Lower cover of a robot's base, from 80 mm above the floor up behind a band that starts at 142. Origin: the base's middle; minus y is forward.
- Band: outline 620 × 620 mm, sides of 2,400 radius, corners 130; 3 mm thick.
- Floor plate: underside 83 high, edge 28 inside that outline. M5 posts stand on it at (±273, 0) and (±130, ±269).
- Keep open below: wheels out to x = ±254; 38 mm castor tops at (±220, -235); 70 mm circles at (±183.5, 245), with 20 mm arms running forward; a 140 × 70 stand at (0, -235).
- Front: M18 sensors at x = 0 and ±160, 130 high.
- Floor sensors look out 132 high at (±206, -294), and at the rear at x = ±102.
- Stick-on safety edges, 25 mm high, centred 105 high, front and rear; leads at x = 60 and -60.
- Kicks, wet mops. 100 a year.

This is a shallow tray over 600 mm wide, needed a hundred times a year. That suits vacuum forming: one cheap mould, 4 mm ABS sheet, which thins to about 3 as it is drawn, then routing and drilling in a jig, and black paint. The sides lean in 6 degrees toward the floor to leave the mould, and the lower edge is rounded to 12 mm.

The rim runs up to 146 mm, 4 mm behind the band, and lies 4 mm inside its outline. That leaves 0.6 mm of air at the rim and 1.4 at the band's lower edge, and no open seam shows.

The bottom turns inward as a flange under the floor plate. Six M5 screws pass through flange and plate into the posts. The flange ends 46 mm inside the band's outline, which leaves 10 mm beside the wheels, and it is cut back round the castors, arms and stand.

The ends stay smooth for the safety edges, which also set the size of the lower round. They reach down to 92.6 mm. A 20 mm round would begin at 97.9, and their lowest 5 mm would stand off by up to 0.7 mm, where a wet mop can start to peel them. With 12 mm the wall is straight from 90.7 up, so they seat over their full height. Holes of 18.2 mm take the M18 sensors, 14 mm the floor beams and 9 mm the leads.

The model, in FreeCAD:

```python
"""Skirt. The origin lies on the floor midway between the drive wheels, 20 mm behind the base's middle."""

import math
import FreeCAD as App
import Part
from FreeCAD import Vector

SIDES = (1, -1)  # the robot's left (+x) and right
CLEAR = {3: 3.4, 4: 4.5, 5: 5.5, 6: 6.6, 8: 9}  # clearance holes
WALL = 3  # vacuum-formed shells
BASE_W, BASE_CORNER, BASE_CROWN = 620, 130, 2400
BASE_L, BASE_Y = 620, -20  # its middle lies ahead of the drive axle, under the centre of mass
SKIRT_Z, SKIRT_TOP, SKIRT_INSET, SKIRT_DRAFT, SKIRT_ROUND = 80, 146, 4, 6, 12  # the round ends below the safety edges
SKIRT_OPENING = 46


def both(*spots):
    """Each spot on the left and on the right."""
    return [(side * x, y) for x, y in spots for side in SIDES]


def on_circle(r, *angles):
    return [(r * math.cos(math.radians(a)), r * math.sin(math.radians(a))) for a in angles]


def tan(angle):
    return math.tan(math.radians(angle))


def crown(size, across, inset):
    """How far from the middle the base's outline lies, at that distance along one of its sides."""
    return size / 2 - BASE_CROWN + math.sqrt((BASE_CROWN - inset) ** 2 - across**2)


def end_y(way, x, inset):
    """Where the base's outline lies at its front (way = -1) or its rear."""
    return BASE_Y + way * crown(BASE_L, x, inset)


CASTOR_X = 220
CASTOR_Y, TAIL_Y, ROCKER_X = -255, 225, 183.5
CASTOR_PLATE_D = 38
FRONT_CASTORS, REAR_CASTORS = both((CASTOR_X, CASTOR_Y)), both((ROCKER_X, TAIL_Y))
ROCKER_T = 20
BAND_POSTS = both((crown(BASE_W, 0, 37), BASE_Y), *[(130, end_y(way, 130, 37)) for way in SIDES])
STRAP_FOOT = 24
TAIL_GAP, TAIL_GAP_Y, FORK_GAP_D = ROCKER_T + 6, 142, 72  # where a rocker's tail and its castor's fork rise through chassis and skirt
SCANNER_Y = -255
STAND_W = 90
STAND_L = 70
SONAR_X = 160
SONAR_D = 18
SONAR_Z = 130
BUMPER_Z = 105
BUMPER_LEAD_X = 60
DROP_Z, DROP_INSET, DROP_TILT, DROP_SPLAY, DROP_EYE, REAR_DROP_X = 135, 16, 20, 15, 14, 100
CORNER_Y = crown(BASE_L, crown(BASE_W, BASE_L / 2 - BASE_CORNER, BASE_CORNER), BASE_CORNER)  # the middle of a corner's arc
CORNER_X = crown(BASE_W, CORNER_Y, BASE_CORNER)


def plan(inset, z):
    """A rectangle whose sides and ends are arcs, with round corners."""
    # the middles of the side and end arcs, then of the corner arcs that touch them
    u, v = BASE_CROWN - BASE_W / 2, BASE_CROWN - BASE_L / 2
    half = math.hypot(u, v) / 2
    k = math.sqrt((BASE_CROWN - BASE_CORNER) ** 2 - half**2) / (2 * half)
    x, y = k * v - u / 2, k * u - v / 2
    # the directions in which the arcs meet
    a = math.degrees(math.atan2(y, x + u))
    b = math.degrees(math.atan2(y + v, x))
    long, short = BASE_CROWN - inset, BASE_CORNER - inset
    arcs = [
        (-u, 0, long, -a, a),
        (x, y, short, a, b),
        (0, -v, long, b, 180 - b),
        (-x, y, short, 180 - b, 180 - a),
        (u, 0, long, 180 - a, 180 + a),
        (-x, -y, short, 180 + a, 180 + b),
        (0, v, long, 180 + b, 360 - b),
        (x, -y, short, 360 - b, 360 - a),
    ]
    edges = []
    for cx, cy, r, start, end in arcs:
        points = [Vector(cx + px, BASE_Y + cy + py, z) for px, py in on_circle(r, start, (start + end) / 2, end)]
        edges.append(Part.Arc(*points).toShape())
    return Part.Wire(edges)


def skirt_form(inset=0, past=0):
    """A drafted body from its rim to its top, which has a round edge. With inset: the room inside it; past: it runs on beyond the rim."""
    rim, top = SKIRT_TOP + past, SKIRT_Z + inset
    rim_inset = SKIRT_INSET + inset / math.cos(math.radians(SKIRT_DRAFT)) - past * tan(SKIRT_DRAFT)
    top_inset = rim_inset + (rim - top) * tan(SKIRT_DRAFT)
    form = Part.makeLoft([plan(top_inset, top), plan(rim_inset, rim)], True, True)
    return form.makeFillet(SKIRT_ROUND - inset, [e for e in form.Edges if e.CenterOfMass.z < top + 0.01])


def through(d, point, axis=Vector(0, 0, 1)):
    """A hole through a shell, at a place on its outside."""
    out = Vector(axis).normalize()
    return Part.makeCylinder(d / 2, 4 * WALL, point - out * (2 * WALL), out)


def skirt_seat(x, z):
    """A place on the front of the skirt, square to it: its point and its axis."""
    y = end_y(-1, x, SKIRT_INSET + (SKIRT_TOP - z) * tan(SKIRT_DRAFT))
    out = Vector(x, y - end_y(-1, 0, BASE_CROWN), 0).normalize()
    return Vector(x, y, z), out - Vector(0, 0, tan(SKIRT_DRAFT))


def to_rear(place):
    """The place turned half round about the base's middle."""
    point, axis = place
    return Vector(-point.x, 2 * BASE_Y - point.y, point.z), Vector(-axis.x, -axis.y, axis.z)


def drop_seat(side):
    """A place on a front corner of the skirt, square to it."""
    (u, v), = on_circle(1, DROP_SPLAY - 90)
    out = Vector(side * u, v, 0)
    r = BASE_CORNER - SKIRT_INSET - (SKIRT_TOP - DROP_EYE_Z) * tan(SKIRT_DRAFT)
    return Vector(side * CORNER_X, BASE_Y - CORNER_Y, DROP_EYE_Z) + out * r, out - Vector(0, 0, tan(SKIRT_DRAFT))


def rounded_block(w, l, r, x, y):
    """A block through the skirt's floor, with round corners; x, y: its middle."""
    block = Part.makeBox(w, l, 4 * WALL, Vector(x - w / 2, y - l / 2, SKIRT_Z - 2 * WALL))
    return block.makeFillet(r, [e for e in block.Edges if e.BoundBox.ZLength > 1])


def tail_gaps():
    gaps = []
    for x, y in REAR_CASTORS:
        gaps.append(through(FORK_GAP_D, Vector(x, y, SKIRT_Z)))
        gaps.append(rounded_block(TAIL_GAP, TAIL_Y - TAIL_GAP_Y, 4, x, (TAIL_Y + TAIL_GAP_Y) / 2))
    return gaps


def skirt_opening():
    opening = [Part.Face(plan(SKIRT_OPENING, SKIRT_Z - 2 * WALL)).extrude(Vector(0, 0, 4 * WALL))]
    opening += tail_gaps()
    opening += [through(CASTOR_PLATE_D + 4, Vector(x, y, SKIRT_Z)) for x, y in FRONT_CASTORS]
    opening.append(rounded_block(STAND_W + 2 * STRAP_FOOT + 14, STAND_L + 10, 6, 0, SCANNER_Y))
    return opening


FRONT_SONARS = [skirt_seat(x, SONAR_Z) for x in (SONAR_X, -SONAR_X, 0)]
BUMPER_LEADS = [skirt_seat(BUMPER_LEAD_X, BUMPER_Z), to_rear(skirt_seat(BUMPER_LEAD_X, BUMPER_Z))]
DROP_GAP = DROP_INSET - SKIRT_INSET - WALL
DROP_EYE_Z = DROP_Z - DROP_GAP * tan(DROP_TILT)
DROP_EYES = [drop_seat(side) for side in SIDES]
DROP_EYES += [to_rear(skirt_seat(side * (REAR_DROP_X + DROP_GAP * tan(DROP_SPLAY)), DROP_EYE_Z)) for side in SIDES]
SKIRT_HOLES = [*[(SONAR_D + 0.2, place) for place in FRONT_SONARS], *[(DROP_EYE, place) for place in DROP_EYES], *[(9, place) for place in BUMPER_LEADS]]

skirt = skirt_form().cut(skirt_form(WALL, 1))
skirt = skirt.cut(skirt_opening())
holes = [through(CLEAR[5], Vector(x, y, SKIRT_Z)) for x, y in BAND_POSTS]
holes += [through(d, *place) for d, place in SKIRT_HOLES]
skirt = skirt.cut(holes)

result = skirt
Part.show(result)
```
